A hollow model-insect thigh is open on its inner side from 1.3 mm beyond the hip axis to the knee's tip, and this part closes it after the drive is laid in. With x from the hip toward the knee, y outward and z up, they meet at y -0.2; the thigh has a 0.7 mm locating hole at x 4, z -1.8, a 2.0 mm motor lying on y 0, z -0.12 from x 1.6 to 12.1, and two 0.405 mm guide pins at x 13.8, z 0.50 and -0.74, ending at y -0.9. Ahead of the motor, on its axis, a capstan for the knee's tendon is 1.0 mm across from x 12.2 to 13.3 and 0.5 mm from there to x 14.6. The part also carries the inner end of the 0.6 mm knee pin at x 21.8 beside a shin hub 1.5 mm wide, must come off again for repair, and is needed 40 times a year.

The cover completes the thigh's rounded outline, so it is printed in the same resin with its outer face up. It starts at x 1.4, which leaves 0.1 mm at the hip end, and runs to the tip.

Two features locate it: a 0.6 mm peg, 0.9 mm long, and the knee pin. They lie almost 18 mm apart, so small play at either hardly turns it. The guide pins have only 0.03 mm of room on each side in this part, against the peg's 0.05, so their glue in the thigh must set with the cover laid on dry; otherwise they could push it out of place or keep it from closing. Nothing snaps or screws, and an adhesive that a solvent frees will let it off again.

Inside are the other parts of the motor's bed and of the slotted rib round the capstan's nose. Two bosses take the last 0.5 mm of the guide pins, which would otherwise stand as cantilevers under the tendon's pull.

The end forms the knee's inner cheek, about 0.57 mm thick. Its pin hole is drilled and has a lead-in on the slot side.

The part in CadQuery (millimetres):

```python
"""Right femur cover."""

import math
import cadquery as cq

GLUE_GAP, SEAT_GAP = 0.1, 0.03  # on each side of a printed piece, and of a motor or shaft in its seat
DRILL_PLAY, SNUG = 0.05, 0.005  # a drilled hole is so much over a shank that runs, and under one that turns without play
DRILL_STOCK = 0.02  # printed holes leave this for the drill
LEAD_IN = 0.08
THROUGH = 30
MOTOR_D = 2.0
MOTOR_LENGTH = 10.5
MOTOR_STAND_OFF = 0.1
PIN_BORE = 0.4
FORK_CLEAR = 0.07
PIN_D = PIN_BORE + SNUG
HIND_FEMUR = 21.8
THIGH = [(-1.2, 0.4, -0.7, 0.3, 2, -0.2), (-0.6, 1.0, -1.5, 1.0, 2.4, -0.2), (1, 1.5, -2.2, 1.5, 2.6, -0.3), (4, 1.6, -2.7, 1.9, 2.6, -0.3), (9, 1.6, -2.3, 1.8, 2.6, -0.2), (12, 1.56, -1.95, 1.6, 2.6, -0.1),
         (14, 1.35, -1.7, 1.4, 2.7, 0), (18, 1.0, -1.0, 1.2, 2.4, 0.1), (20, 1.36, -1.2, 1.45, 3, 0.1), (21.8, 1.42, -1.7, 1.75, 3.4, 0.1), (23.1, 1.38, -1.2, 1.35, 3.2, 0.1), (23.6, 1.22, -0.4, 0.6, 3, 0.1)]
THIGH_ROOM = [(1.0, 0.8, -1.5, 0.9, 3.4, -0.2), (4, 0.96, -2.1, 1.3, 2.8, -0.2), (9, 0.96, -1.7, 1.2, 2.8, -0.2), (13.6, 0.8, -1.16, 0.92, 3.4, -0.1), (15.2, 0.68, -0.92, 0.82, 3.6, 0),
              (18, 0.45, -0.5, 0.7, 3.4, 0.1), (21.2, 0.72, -1.0, 1.1, 4, 0.05)]
COVER_X, COVER_Y = 1.3, 0.2  # the inner face is a cover from the hip to the knee's tip, so the drive is laid in from the side
COVER_PEG_AT, COVER_PEG_D, COVER_PEG_LENGTH, COVER_PEG_BOSS = (4, -1.8), 0.6, 0.9, 1.3
KEELS = [[(0.4, 0.7), (4, 1.2), (9, 1.15), (14, 0.95), (18.5, 0.7)], [(0.4, -1.3), (4, -1.8), (9, -1.5), (14, -0.9), (18.5, -0.45)]]
KEEL_R, CRESCENT_R = 0.17, 0.25
CRESCENT = [(20.2, -0.1), (20.8, 0.8), (21.9, 1.15), (22.9, 0.7)]
HIND_SLOT = 1.7
HIND_HEAD_R = 1.25
HIND_PIN_D = 0.6
HIND_PIN_LENGTH = 3
BRIDGE_X, LIP_X, LIP_Z = -0.6, -1.3, -1.25  # from the knee's pin: the ends of the fork's roof and floor, which are the knee's two stops
KNEE_MOTOR_AT = (12.1, 0, -0.12)
CAPSTAN_D = 0.5
CAPSTAN_HUB = 1.1
CAPSTAN_DRUM = 0.8
CAPSTAN_NOSE = 0.5
CAPSTAN_RIB = 1.3
GUIDE_X = 1.7
GUIDE_Z = 0.62
GUIDE_LENGTH = 1.8
GUIDE_BOSS_D, GUIDE_BOSS_Y = 1.0, 0.4  # a boss in the femur and one in its cover carry each guide pin close to the tendon


def even(rows, count):
    """Rows at even steps, on curves that pass through the given ones and never overshoot them."""
    flat = [(*r[:4], r[4], r[4], r[5]) for r in rows]
    steps = [math.hypot(b[0] - a[0], max(abs(v - u) for u, v in zip(a[1:4], b[1:4]))) for a, b in zip(flat, flat[1:])]
    rates = [[(v - u) / h for u, v in zip(a, b)] for a, b, h in zip(flat, flat[1:], steps)]
    slopes = [rates[0], *([2 * p * q / (p + q) if p * q > 0 else 0 for p, q in zip(a, b)] for a, b in zip(rates, rates[1:])), rates[-1]]
    out = []
    for i in range(count):
        s, k = i * sum(steps) / (count - 1), 0
        while k < len(steps) - 1 and s > steps[k]:
            s, k = s - steps[k], k + 1
        t, h = s / steps[k], steps[k]
        r = [(1 + 2 * t) * (1 - t) ** 2 * a + t * (1 - t) ** 2 * h * p + t * t * (3 - 2 * t) * b + t * t * (t - 1) * h * q for a, b, p, q in zip(flat[k], flat[k + 1], slopes[k], slopes[k + 1])]
        out.append((*r[:4], (r[4], r[5]), r[6]))
    return out


def row_at(rows, x):
    fine = even(rows, 120)
    k = min(max(sum(r[0] <= x for r in fine), 1), len(fine) - 1)
    a, b = fine[k - 1], fine[k]
    t = (x - a[0]) / (b[0] - a[0])
    return tuple(u if isinstance(u, tuple) else u + t * (v - u) for u, v in zip(a, b))


def arch(x, half, high, power, mid):
    """Thirteen evenly spaced points over one half of a section, and their spacing."""
    turns = [k * math.pi / 200 for k in range(201)]
    rise = [abs(math.sin(t)) ** (2 / power) if 0 < k < 200 else 0 for k, t in enumerate(turns)]
    fine = [(x, half * math.copysign(abs(math.cos(t)) ** (2 / power), math.cos(t)), mid + high * r) for t, r in zip(turns, rise)]
    run = [0]
    for a, b in zip(fine, fine[1:]):
        run.append(run[-1] + math.dist(a, b))
    between = []
    for k in range(1, 12):
        s = run[-1] * k / 12
        i = sum(v <= s for v in run) - 1
        between.append(tuple(a + (b - a) * (s - run[i]) / (run[i + 1] - run[i]) for a, b in zip(fine[i], fine[i + 1])))
    return [cq.Vector(p) for p in (fine[0], *between, fine[-1])], run[-1] / 12


def outline(x, half, z0, z1, n, mid):
    edges = []
    for high, power in zip((z1 - mid, z0 - mid), n):
        points, step = arch(x, half, high, power, mid)
        ways = [cq.Vector(0, 0, way * math.copysign(step, high)) for way in (1, -1)]
        edges.append(cq.Edge.makeSpline(points, tangents=ways, parameters=[float(k) for k in range(13)], scale=False))
    return cq.Wire.assembleEdges(edges)


def skin(rows, count):
    """A smooth solid through the rows."""
    return cq.Workplane(obj=cq.Solid.makeLoft([outline(*r) for r in even(rows, count)]))


def on_flank(rows, x, z, proud):
    """The point of a skin's inner flank at x and z."""
    _, half, z0, z1, n, mid = row_at(rows, x)
    high, power = (z1 - mid, n[0]) if z > mid else (mid - z0, n[1])
    return cq.Vector(x, -(half * (1 - (abs(z - mid) / high) ** power) ** (1 / power) + proud), z)


def cord(points, r, count=9):
    """A round bead along a smooth line."""
    path, seam, rings = cq.Edge.makeSpline(points), cq.Vector(0, 1, 0), []
    for t in (k / (count - 1) for k in range(count)):
        way = path.tangentAt(t)
        seam = (seam - way * seam.dot(way)).normalized()
        rings.append(cq.Workplane(cq.Plane(path.positionAt(t), seam, way)).circle(r).val())
    return cq.Solid.makeLoft(rings)


def flank_line(rows, line, proud, count=10):
    curve = cq.Edge.makeSpline([cq.Vector(*p) for p in line])
    spots = [curve.positionAt(k / count) for k in range(count + 1)]
    return [on_flank(rows, p.x, p.y, proud) for p in spots]


def rod(start, end, d):
    way = cq.Vector(end) - cq.Vector(start)
    return cq.Solid.makeCylinder(d / 2, way.Length, cq.Vector(start), way)


def lead_in(mouth, inward, d):
    """The chamfer at a drilled hole's mouth."""
    r = (d - DRILL_STOCK) / 2
    return cq.Solid.makeCone(r + LEAD_IN, r - LEAD_IN, 2 * LEAD_IN, cq.Vector(mouth), cq.Vector(inward))


def along_y(x, z, start, end, d):
    return rod((x, start, z), (x, end, z), d)


GUIDES = [(KNEE_MOTOR_AT[0] + GUIDE_X, KNEE_MOTOR_AT[2] + up * GUIDE_Z) for up in (1, -1)]


def thigh_room():
    # the motor's bed, the rib that carries the capstan's nose, and the bosses of the cover's peg and the guide pins
    bed = (
        cq.Workplane(obj=rod((-MOTOR_LENGTH - SEAT_GAP, 0, 0), (SEAT_GAP, 0, 0), MOTOR_D + 2 * SEAT_GAP))
        .rotate((0, 0, 0), (1, 0, 0), 90)
        .translate(KNEE_MOTOR_AT)
    )
    nose_d = CAPSTAN_D + 2 * SEAT_GAP
    rib = (
        cq.Workplane("YZ", origin=KNEE_MOTOR_AT)
        .workplane(offset=MOTOR_STAND_OFF + CAPSTAN_HUB + CAPSTAN_DRUM)
        .rect(THROUGH, CAPSTAN_RIB)
        .moveTo(-COVER_Y, 0)
        .slot2D(2 * COVER_Y + nose_d, nose_d)
        .extrude(CAPSTAN_NOSE)
    )
    room = skin(THIGH_ROOM, 30).union(bed).cut(rib)
    room = room.cut(along_y(*COVER_PEG_AT, -THROUGH, THROUGH, COVER_PEG_BOSS))
    for guide in GUIDES:
        room = room.cut(along_y(*guide, -GUIDE_BOSS_Y, -GUIDE_LENGTH, GUIDE_BOSS_D))
    return room


def hind_thigh():
    """The right femur's body, with the inner flank's relief."""
    thigh = skin(THIGH, 36)
    # two keels, and the crescent at the knee
    for keel in KEELS:
        thigh = thigh.union(cord(flank_line(THIGH, keel, -0.04), KEEL_R))
    thigh = thigh.union(cord(flank_line(THIGH, CRESCENT, -0.08), CRESCENT_R))
    thigh = thigh.cut(thigh_room())
    # the fork: its roof stops the tibia's heel when the knee is open, and its floor the crank when it is folded
    fork = (
        cq.Workplane("XZ", origin=(HIND_FEMUR, 0, 0))
        .circle(HIND_HEAD_R + 2 * FORK_CLEAR)
        .extrude(HIND_SLOT / 2, both=True)
        .polyline([(BRIDGE_X, THROUGH), (BRIDGE_X, 0), (LIP_X, 0), (LIP_X, LIP_Z), (2 * LIP_X, LIP_Z), (2 * LIP_X, -THROUGH), (THROUGH, 0)])
        .close()
        .extrude(HIND_SLOT / 2, both=True)
    )
    thigh = thigh.cut(fork)
    bore = HIND_PIN_D + DRILL_PLAY
    thigh = thigh.cut(along_y(HIND_FEMUR, 0, -HIND_PIN_LENGTH, HIND_PIN_LENGTH, bore - DRILL_STOCK))
    thigh = thigh.cut(lead_in((HIND_FEMUR, -HIND_SLOT / 2, 0), (0, -1, 0), bore))
    for guide in GUIDES:
        thigh = thigh.cut(along_y(*guide, -GUIDE_LENGTH / 2 - SEAT_GAP, GUIDE_LENGTH / 2, PIN_D + 2 * SEAT_GAP))
    return thigh


def make_right_femur_cover():
    """Located by its peg and the knee's pin."""
    cover_block = (
        cq.Workplane("XY")
        .box(THROUGH, THROUGH, THROUGH, centered=(False, False, True))
        .translate((COVER_X + GLUE_GAP, -COVER_Y - THROUGH, 0))
    )
    cover_peg = along_y(*COVER_PEG_AT, -COVER_Y, COVER_PEG_LENGTH - COVER_Y, COVER_PEG_D)
    return hind_thigh().intersect(cover_block).union(cover_peg)


result = make_right_femur_cover()
```
